Petrol is poured into a flat steel tank through a neck, which a locking cap closes. The cap has an M48 × 2 thread 10 mm deep and a rim 72 mm across that reaches down as far as the thread. The neck is welded to the tank's 1.5 mm top sheet, round a 38 mm hole. The tank is only 59 mm deep from front to back, and a box stands right behind it, whose front edge slopes back and up to a roof level with the tank's top. The cap's rim overhangs the tank at front and back. The cap seals on the neck's upper face. Vibration, rain and fuel; 300 a year.

The cap fixes the thread, and the 38 mm bore continues the hole in the tank. That leaves a wall of 5 mm, which S235 tube provides, and it welds well to thin sheet. The neck is turned and threaded on a lathe.

It is 28 mm high. The cap covers the top 10 mm, so its overhanging rim stays 18 mm above the tank's top and clear of the box, and fingers can get under it. The thread takes the upper 12 mm, 2 mm more than the cap uses, so the cap seals on the top face before the thread runs out.

Below it a 4 mm relief, 45 mm across, gives the threading tool its run-out. The lowest 12 mm stay plain and thick, which keeps the weld's heat away from the thread. A 1.5 mm chamfer starts the cap. Thread and sealing face are masked when the tank is coated.

The part in CadQuery (millimetres):

```python
"""Tank neck."""

import cadquery as cq

NECK_D = 48
NECK_BORE = 38
NECK_H = 28

NECK_THREAD = 12

r, relief, foot = NECK_D / 2, NECK_D / 2 - 1.5, NECK_H - NECK_THREAD
neck = (
    cq.Workplane("XZ")
    .polyline(
        [
            (NECK_BORE / 2, 0),
            (r, 0),
            (r, foot - 4),
            (relief, foot - 4),
            (relief, foot),
            (r, foot),
            (r, NECK_H - 1.5),
            (relief, NECK_H),
            (NECK_BORE / 2, NECK_H),
        ]
    )
    .close()
    .revolve(360, (0, 0, 0), (0, 1, 0))
)

result = neck
```
